Two folding propeller blades swing on posts of a hub. This part ties the tops of the posts together, so that the posts are held at both ends.

- Posts: 10 mm across, 84 mm between centres, each with an M6 thread down its axis. Their tops are level with the hub's web between them.
- A washer, 22 mm across, lies on each blade round its post. This part must cover it fully.
- Each M6 × 16 bolt needs 10 mm or more of thread in its post.
- At full speed each blade pulls outwards with 2.2 kN, shared between the hub and this part.
- It turns at 3,900 rpm in spray, so mass counts.
- Make 1,800 a year.

The blades pull in opposite directions, so the plate is a tension strap between two bolts. I cut it by laser from 4 mm 6061-T6 and anodise it. The bolts then keep 12 mm for their threads.

The ends are 24 mm discs round 6.6 mm holes, which cover the 22 mm washers with 1 mm to spare. Between them the strap is 16 mm wide, with 6 mm fillets where it meets the discs. Two slots, 16 × 6.5 mm, and an 8 mm hole in a wider middle take out weight.

The slots make the weakest section: (16 - 6.5) × 4 = 38 mm². Half the pull, 1.1 kN, gives 29 MPa there. If the plate had to take all of it, the stress would be 58 MPa, still far below the alloy's yield of about 240 MPa.

CAD program (OpenSCAD, mm):

```openscad
// Hub plate.

$fn = 96;

clear_m6 = 6.6;
pivot_r = 42;
hub_plate_t = 4;
hub_plate_end = 24;
hub_slots = [-18, 18];
hub_slot_l = 16;
hub_slot_w = 6.5;

hub_r = 10.5;
bar_w = 16;
bore_r = 4;
fillet_r = 6;
eps = 0.01;

module slot(l, w) {
    hull()
        for (x = [-1, 1] * (l - w) / 2)
            translate([x, 0]) circle(d = w);
}

module outline() {
    // fillets where the bar meets the hub and the ends
    offset(r = -fillet_r) offset(delta = fillet_r) {
        square([2 * pivot_r, bar_w], center = true);
        circle(r = hub_r);
        for (x = [-pivot_r, pivot_r])
            translate([x, 0]) circle(d = hub_plate_end);
    }
}

module openings() {
    circle(r = bore_r);
    for (x = hub_slots)
        translate([x, 0]) slot(hub_slot_l, hub_slot_w);
    for (x = [-pivot_r, pivot_r])
        translate([x, 0]) circle(d = clear_m6);
}

difference() {
    linear_extrude(hub_plate_t) outline();
    translate([0, 0, -eps])
        linear_extrude(hub_plate_t + 2 * eps) openings();
}
```
